- Carries two tendon drives and their guides on the back of a right hand, and passes their reaction to it.
- Datum: X to the thumb, Y to the wrist, Z up; skin at Z -11 under the feet, falling away on the thumb side through about (58, 0, -15), (62, 0, -18.4) and (64, 0, -22); centre of the index knuckle at (50, -19.5, -27.5).
- Drives reach back toward -X, 6 mm in diameter and 48 long, front faces at (53.5, 8, 6) and (60.5, 19.5, 3.4). Each twists with 35 N mm and must come out for exchange.
- Guide pulley, 9 mm across and 5.7 wide, at (57, 0, 5) on a 2 × 12 pin along X.
- Thread eyelet, 2.5 × 2.5, flange at (66.5, -6, -10), looking along (0, -7, -4).
- Circuit board: underside at Z 12.25, 2.2 mm screws at (39, 25.2) and (51, 13.8).
- Straps: 12 mm at Y 10, 10 mm at Y 31.
- Each line pulls 14.5 N; knocks of 50 N on the thumb side.
- Ten a year, dry, light, on bare skin.

Ten a year, low weight and this many seats call for one print in PA12 powder, with the plate level so that the lines pull along the layers. The 4 mm plate is hollowed from below to a 0.9 mm deck on ribs of 0.8 to 1 mm.

The first drive drops into two saddles with tunnels for cable ties. The second slides between two pairs of ears drawn together by M3 screws, and its three seats are reamed in line to 6.02 mm. Both have a stop, so a new drive lands in the same place.

The pulley's fork is 6 mm wide, which leaves 0.3 mm. A 2.2 mm side wall, turned 22° and leaning out by 20° below its knee, carries the eyelet beside the hand. A heel from the nearer foot braces it against knocks and rests on the skin.

Three feet have slots 1 mm wider than their straps. The rear one stands on a tongue, so that the wrist strap stops the base from tipping forward.

The part in build123d (millimetres):

```python
"""Base."""

import math
from build123d import *

PLATE_W, PLATE_D, PLATE_T, PLATE_R = 65.5, 28, 4, 5.5
TAB_X, TAB_OUT, TAB_R = 49, 6, 3
DECK_T, RIB_T = 0.9, 0.8  # the plate is a deck on a rim and ribs
FOOT_W, FOOT_Z, SOLE_T, FOOT_WALL, FOOT_FLARE = 12, -11, 1, 1, 1.5
FOOT_XS, PALM_BAND_Y = (10.5, 40.5), 10
REAR_FOOT_X, WRIST_BAND_Y = 32, 31  # the wrist band's own foot, under a tongue of the plate, keeps the base from tipping forward
PALM_BAND_W = 12
WRIST_BAND_W = 10
BAND_SLOT_PLAY, SKIN_R = 1, 0.7  # edges that meet the skin are rounded
WALL_T, WALL_TURN, WALL_KNEE, WALL_KNEE_R, WALL_LEAN, WALL_BACK, WALL_EDGE = 2.2, 22, 9, 15, 20, 30, 1
WALL_PRONG = [(4.5, 2.5), (5.5, 7.5), (8, 10.5), (11.5, 13), (13, 17), (10.5, 22.5), (6.5, 27), (1.5, 28.5), (-6.5, 25), (-11.5, 22.5)]  # forward, down
FLARE_FRONT, FLARE_DEEP, FLARE_OUT, FLARE_T, FLARE_BLEND = 11.5, 20.5, 7.5, 1.2, 1.5
GUSSET_R, GUSSET_W, GUSSET_DEEP, GUSSET_BACK = 7, 5.5, 13, 4
HEEL_T, HEEL_H, HEEL_R, HEEL_TURN, HEEL_ROOT, HEEL_SOLE_W = 3.2, 8, 6, 8, 8, 6.5
HEEL_SOLE = [(14, -16.2), (17, -19.8), (18.3, -24)]  # distance from the foot's edge, z
ACTUATOR_A, ACTUATOR_B = (53.5, 8, 6), (60.5, 19.5, 3.4)
ACTUATOR_D, GEARHEAD_L, MOTOR_L, ENCODER_L = 6, 29, 15, 4
ACTUATOR_L = GEARHEAD_L + MOTOR_L + ENCODER_L
NOSE_D = 4.5
SADDLE_XS, SADDLE_L, SADDLE_W, SADDLE_H, SADDLE_FOOT = (18.5, 36.5), 8.5, 7, 4.6, 1.3
TUNNEL_W, TUNNEL_H = 3, 2
BED_XS, BED_WALL, BED_PLAY, STOP_T, STOP_H = [(50, ACTUATOR_A[0]), (50, 54)], 1.8, 0.1, 0.9, 1.2
CLAMP_XS, CLAMP_Z, EAR_W, CLAMP_EAR_T, CLAMP_GAP = (27, 45), 9, 6.5, 2.5, 5.3
CLAMP_REACH = CLAMP_GAP / 2 + CLAMP_EAR_T
SEAT_D, SEAT_LEAD, SEAT_L = ACTUATOR_D + 0.02, 0.3, BED_XS[1][1] - CLAMP_XS[0] + EAR_W / 2
M3_CLEAR = 3.4
NUT_AF = 5.5
NUT_T = 1.5
LEDGE_H, LEDGE_PLAY = 1.5, 0.1  # a ledge under each nut keeps it from turning
IDLER = (57, 0, 5)
LUG_GAP, LUG_T, LUG_W, LUG_FOOT = 6, 3, 6.5, 1.5
PIN_L = 12
PIN_SEAT = 2.05
PIN_STOP_D = 4
KNOCK_OUT_D = 1.2
EYELET_D = 2.5
EYELET_L = 2.5
EYELET_FLANGE_D = 3.2
GLUE_PLAY, EYELET_BOSS_D = 0.1, 4.6
EYELET_SEAT = EYELET_D + 2 * GLUE_PLAY
WALL_EYE, WAY_W = ((66.5, -6, -10), (0, -7, -4)), 1.4
BOARD_Z = CLAMP_Z + EAR_W / 2
POSTS, POST_D, PILOT_D, PILOT_DEPTH = [(39, 25.2), (51, 13.8)], 4.4, 1.6, 6  # it lies on the four clamp ears, screwed to two posts as high as they
UP = (Align.CENTER, Align.CENTER, Align.MIN)
DOWN = (Align.CENTER, Align.CENTER, Align.MAX)


def post(width, height):
    """An upright with a round top, whose centre stands at that height."""
    with BuildSketch(mode=Mode.PRIVATE) as outline:
        Rectangle(width, height, align=(Align.CENTER, Align.MIN))
        with Locations((0, height)):
            Circle(width / 2)
    return outline.sketch


def facing(at, toward):
    return Location(Plane(at, z_dir=toward))


WALL_FACE = Plane(Pos(PLATE_W, 0, 0) * Rot(0, 0, WALL_TURN - 90) * Rot(-90, 0, 0))
WALL_END = Plane(WALL_FACE.from_local_coords((-WALL_BACK, 0, 0)), WALL_FACE.z_dir, WALL_FACE.x_dir)


def on_wall(down, inward=0):
    """A point of the wall's section on its leaning part, that far under the outer face."""
    lean = math.radians(WALL_LEAN)
    return (down - WALL_KNEE) * math.tan(lean) - inward / math.cos(lean), -down


def wall_x(y, out):
    """Where a line of the wall, that far outside its top, crosses a section of the base."""
    turn = math.radians(WALL_TURN)
    return PLATE_W - y * math.tan(turn) + out / math.cos(turn)


def side_wall():
    deep = max(down for _, down in WALL_PRONG) + 1
    with BuildPart(mode=Mode.PRIVATE) as wall:
        with BuildSketch(WALL_END):
            with BuildLine():
                inner_knee = WALL_KNEE + WALL_T * math.tan(math.radians(WALL_LEAN / 2))
                FilletPolyline((0, 1), (0, -WALL_KNEE), on_wall(deep), radius=WALL_KNEE_R)
                FilletPolyline((-WALL_T, 1), on_wall(inner_knee, WALL_T), on_wall(deep, WALL_T), radius=WALL_KNEE_R + WALL_T)
                Line((0, 1), (-WALL_T, 1))
                Line(on_wall(deep), on_wall(deep, WALL_T))
            make_face()
        extrude(amount=2 * WALL_BACK)
        with BuildSketch(WALL_FACE):
            with BuildLine():
                Spline(*WALL_PRONG)
                Polyline(WALL_PRONG[-1], (-FLARE_FRONT - FLARE_T, FLARE_DEEP), (-WALL_BACK, FLARE_DEEP), (-WALL_BACK, 0), (WALL_PRONG[0][0] - WALL_PRONG[0][1], 0), WALL_PRONG[0])
            make_face()
        extrude(amount=deep, both=True, mode=Mode.INTERSECT)
        fillet(wall.edges().filter_by(GeomType.BSPLINE).filter_by_position(Axis.Z, -deep, -WALL_KNEE), SKIN_R)
        with BuildSketch(WALL_END):  # bevel along the top
            Polygon((-WALL_EDGE, 0), (0, -1.5 * WALL_EDGE), (0, 0), align=None)
        extrude(amount=2 * WALL_BACK, mode=Mode.SUBTRACT)
        with BuildSketch(WALL_END):  # the flare over the root of the thumb, rounded in front
            lip = (FLARE_OUT, -FLARE_DEEP)
            Polygon(on_wall(WALL_KNEE), on_wall(WALL_KNEE, 0.8 * WALL_T), on_wall(FLARE_DEEP, 0.8 * WALL_T), lip, align=None)
        flare = extrude(amount=WALL_BACK - FLARE_FRONT, mode=Mode.PRIVATE)
        slope = (Vector(on_wall(WALL_KNEE)) + Vector(lip)) / 2
        add(flare.fillet(FLARE_BLEND, flare.edges().sort_by_distance(WALL_END.offset(WALL_BACK - FLARE_FRONT).from_local_coords(slope))[:1]))
        with BuildSketch(WALL_END):  # its inside follows the outside
            Polygon(on_wall(WALL_KNEE, WALL_T + 0.3), on_wall(FLARE_DEEP, WALL_T + 0.3), (FLARE_OUT - 1.2 * FLARE_T, -FLARE_DEEP), align=None)
        extrude(amount=WALL_BACK - FLARE_FRONT - FLARE_T, mode=Mode.SUBTRACT)
    return wall.part


def actuator_room(at):
    with BuildPart(mode=Mode.PRIVATE) as room:
        with Locations(facing(at, (-1, 0, 0))):
            Cylinder(ACTUATOR_D / 2, ACTUATOR_L, align=UP)
    return room.part


foot_half = (PALM_BAND_W + BAND_SLOT_PLAY) / 2 + FOOT_WALL
with BuildPart() as base:
    # plate, with the tab for the idler and the tongue for the wrist band
    with BuildSketch() as plan:
        front, rear = (wall_x(y, -WALL_EDGE) for y in (-TAB_OUT, PLATE_D))
        Polygon((0, 0), (TAB_X, 0), (TAB_X, -TAB_OUT), (front, -TAB_OUT), (rear, PLATE_D), (0, PLATE_D), align=None)
        fillet(plan.vertices().group_by(Axis.X)[0], PLATE_R)
        fillet([v for v in plan.vertices() if v.Y < -1 or abs(v.X - TAB_X) < 0.01], TAB_R)
        with Locations((REAR_FOOT_X, WRIST_BAND_Y)):
            Rectangle(FOOT_W, WRIST_BAND_W + BAND_SLOT_PLAY + 2 * FOOT_WALL)
    extrude(amount=-PLATE_T)
    within_plan = extrude(plan.sketch, GUSSET_DEEP, both=True, mode=Mode.PRIVATE)
    with BuildSketch(Plane.XY.offset(-DECK_T)):  # pockets, with ribs under the clamps and in line with the feet
        offset(plan.sketch, -RIB_T)
        with Locations(*((x, 0) for x in CLAMP_XS)):
            Rectangle(RIB_T, 2 * PLATE_D, mode=Mode.SUBTRACT)
        with Locations((0, PALM_BAND_Y + foot_half - FOOT_WALL / 2)):
            Rectangle(2 * PLATE_W, FOOT_WALL, mode=Mode.SUBTRACT)
    extrude(amount=-PLATE_T, mode=Mode.SUBTRACT)

    # side wall, with its gusset under the tab and its heel
    add(side_wall())
    with BuildSketch(WALL_END.offset(WALL_BACK - GUSSET_BACK)) as arch:
        corner = on_wall(PLATE_T, WALL_T)
        Polygon(corner, on_wall(GUSSET_DEEP, WALL_T), (-WALL_T / 2, -WALL_KNEE), (-WALL_T / 2, -DECK_T), (corner[0] - GUSSET_W, -DECK_T), (corner[0] - GUSSET_W, -PLATE_T), align=None)
        fillet(arch.vertices().sort_by_distance(corner)[0], GUSSET_R)
    add(extrude(amount=GUSSET_BACK + TAB_OUT, mode=Mode.PRIVATE) & within_plan)
    foot_edge, heel_y = FOOT_XS[1] + FOOT_W / 2, PALM_BAND_Y - foot_half
    heel_back = Plane(Pos(foot_edge, heel_y, 0) * Rot(0, 0, -HEEL_TURN) * Rot(90, 0, 0)).offset(-HEEL_T)
    with BuildSketch(heel_back) as heel:
        with BuildLine():
            sole = ThreePointArc(*HEEL_SOLE)
            (leg, _), _, (_, toe) = HEEL_SOLE
            in_wall = [(wall_x(heel_y, on_wall(down, WALL_T / 3)[0]) - foot_edge, -down) for down in (-toe, WALL_KNEE)]
            Polyline(sole @ 1, *in_wall, (in_wall[1][0] - WALL_EDGE, -DECK_T), (-HEEL_ROOT, -DECK_T), (-HEEL_ROOT / 4, -HEEL_H), (leg, -HEEL_H), sole @ 0)
        make_face()
        fillet(heel.vertices().sort_by_distance((leg, -HEEL_H))[0], HEEL_R)
    extrude(amount=HEEL_T)
    with BuildSketch(heel_back.offset(-SKIN_R)):
        SlotArc(sole, 2 * SKIN_R)
    pad = extrude(amount=HEEL_SOLE_W, mode=Mode.PRIVATE)
    add(pad.fillet(0.8 * SKIN_R, pad.faces().filter_by(GeomType.PLANE).edges()))

    # feet, each with a slot for its band
    for x, y, band in [*((x, PALM_BAND_Y, PALM_BAND_W) for x in FOOT_XS), (REAR_FOOT_X, WRIST_BAND_Y, WRIST_BAND_W)]:
        half = (band + BAND_SLOT_PLAY) / 2 + FOOT_WALL
        with BuildSketch(Plane.YZ.offset(x)):
            with BuildLine():
                RadiusArc((y - half - FOOT_FLARE, -PLATE_T), (y - half, -PLATE_T - FOOT_FLARE), FOOT_FLARE)
                Polyline((y - half, -PLATE_T - FOOT_FLARE), (y - half, FOOT_Z), (y + half, FOOT_Z), (y + half, -DECK_T), (y - half, -DECK_T),
                         (y - half, RIB_T - PLATE_T), (y - half - FOOT_FLARE, RIB_T - PLATE_T), (y - half - FOOT_FLARE, -PLATE_T))
            make_face()
            with Locations((y, FOOT_Z + SOLE_T)):
                RectangleRounded(band + BAND_SLOT_PLAY, -FOOT_Z, 0.4, align=(Align.CENTER, Align.MIN), mode=Mode.SUBTRACT)
        foot = extrude(amount=FOOT_W / 2, both=True, mode=Mode.PRIVATE)
        add(foot.fillet(SKIN_R, foot.faces().sort_by(Axis.Z)[0].edges()))

    # saddles of actuator A, with tunnels for the cable ties
    with BuildSketch(Plane.XZ.offset(-ACTUATOR_A[1])):
        with Locations(*((x, 0) for x in SADDLE_XS)):
            Rectangle(SADDLE_L, SADDLE_H, align=(Align.CENTER, Align.MIN))
            Trapezoid(SADDLE_L + 2 * SADDLE_FOOT, SADDLE_FOOT, 45, align=(Align.CENTER, Align.MIN))
            Rectangle(TUNNEL_W, TUNNEL_H, align=(Align.CENTER, Align.MIN), mode=Mode.SUBTRACT)
    add(extrude(amount=SADDLE_W / 2, both=True, mode=Mode.PRIVATE) - actuator_room(ACTUATOR_A))

    # clamps of actuator B: two ears on a cradle
    with Locations(*((x, ACTUATOR_B[1], 0) for x in CLAMP_XS)):
        Box(EAR_W, CLAMP_GAP, ACTUATOR_B[2], align=UP)
    for side in (-1, 1):
        with BuildSketch(Plane.XZ.offset(-ACTUATOR_B[1] - side * (CLAMP_GAP + CLAMP_EAR_T) / 2)):
            with Locations(*((x, 0) for x in CLAMP_XS)):
                add(post(EAR_W, CLAMP_Z))
            with Locations(*((x, CLAMP_Z) for x in CLAMP_XS)):
                Circle(M3_CLEAR / 2, mode=Mode.SUBTRACT)
        extrude(amount=CLAMP_EAR_T / 2, both=True)
    with BuildSketch(*(Plane.YZ.offset(x) for x in CLAMP_XS)):  # ledges under the nuts
        with Locations((ACTUATOR_B[1] - CLAMP_REACH, CLAMP_Z - NUT_AF / 2 - LEDGE_PLAY)):
            Polygon((0, 0), (-NUT_T, 0), (-NUT_T, -LEDGE_H / 2), (0, -LEDGE_H), align=None)
    extrude(amount=NUT_AF / 2, both=True)

    # beds and stops of both actuators
    for (_, y, z), (start, end), bore in zip((ACTUATOR_A, ACTUATOR_B), BED_XS, (ACTUATOR_D + BED_PLAY, SEAT_D)):
        with BuildSketch(Plane.YZ.offset(start)):
            with Locations((y, z)):
                Rectangle(ACTUATOR_D + 2 * BED_WALL, z, align=(Align.CENTER, Align.MAX))
                Circle(bore / 2, mode=Mode.SUBTRACT)
        extrude(amount=end - start)
    with BuildSketch(Plane.YZ.offset(ACTUATOR_A[0])):  # A stops with its gearhead's face
        with Locations((ACTUATOR_A[1], 0)):
            Rectangle(ACTUATOR_D, ACTUATOR_A[2] - STOP_H, align=(Align.CENTER, Align.MIN))
        with Locations(ACTUATOR_A[1:]):
            Circle(NOSE_D / 2 + BED_PLAY, mode=Mode.SUBTRACT)
    extrude(amount=STOP_T)
    with Locations((ACTUATOR_B[0] - ACTUATOR_L, ACTUATOR_B[1], 0)):  # B stops with its back
        Box(STOP_T, NOSE_D, ACTUATOR_B[2] - STOP_H, align=(Align.MAX, Align.CENTER, Align.MIN))
    seats = [facing((x, *ACTUATOR_B[1:]), (1, 0, 0)) for x in (BED_XS[1][1], *(x + EAR_W / 2 for x in CLAMP_XS))]
    with Locations(seats[0]):  # B's three seats, each with its lead-in
        Cylinder(SEAT_D / 2, SEAT_L, align=DOWN, mode=Mode.SUBTRACT)
    with Locations(*seats):
        Cone(SEAT_D / 2, SEAT_D / 2 + SEAT_LEAD, SEAT_LEAD, align=DOWN, mode=Mode.SUBTRACT)

    # lugs of the idler
    for side in (-1, 1):
        x = IDLER[0] + side * (LUG_GAP + LUG_T) / 2
        with BuildSketch(Plane.YZ.offset(x)):
            add(post(LUG_W, IDLER[2]))
        extrude(amount=LUG_T / 2, both=True)
        with BuildSketch(Plane.XY):
            with Locations((x + side * LUG_FOOT / 2, IDLER[1])):
                Rectangle(LUG_T + LUG_FOOT, LUG_W + 2 * LUG_FOOT)
        with BuildSketch(Plane.XY.offset(LUG_FOOT)):
            with Locations((x, IDLER[1])):
                Rectangle(LUG_T, LUG_W)
        add(loft(ruled=True, mode=Mode.PRIVATE) & within_plan)
    with Locations(facing((IDLER[0] - PIN_L / 2, *IDLER[1:]), (1, 0, 0))):
        Cylinder(PIN_STOP_D / 2, STOP_T, align=DOWN)
        Cylinder(KNOCK_OUT_D / 2, STOP_T, align=DOWN, mode=Mode.SUBTRACT)
        Cylinder(PIN_SEAT / 2, PIN_L, align=UP, mode=Mode.SUBTRACT)

    with Locations(*((x, y, BOARD_Z) for x, y in POSTS)):  # posts of the board
        Cylinder(POST_D / 2, BOARD_Z, align=DOWN)
        Hole(PILOT_D / 2, PILOT_DEPTH)

    wall_eye = Plane(WALL_EYE[0], (1, 0, 0), WALL_EYE[1])
    with Locations(wall_eye):  # seat of the eyelet, and the room to put it in
        Cylinder(EYELET_BOSS_D / 2, EYELET_L, align=DOWN)
        Cylinder(EYELET_SEAT / 2, EYELET_L, align=DOWN, mode=Mode.SUBTRACT)
        Cylinder(EYELET_FLANGE_D / 2 + GLUE_PLAY, 4 * EYELET_L, align=UP, mode=Mode.SUBTRACT)
    with BuildSketch(wall_eye.offset(-EYELET_L)):  # a groove in the wall leads the tendon to it
        with Locations((WAY_W, 0)):
            SlotCenterToCenter(2 * WAY_W, WAY_W)
    extrude(amount=-4 * EYELET_L, mode=Mode.SUBTRACT)

result = base.part
```
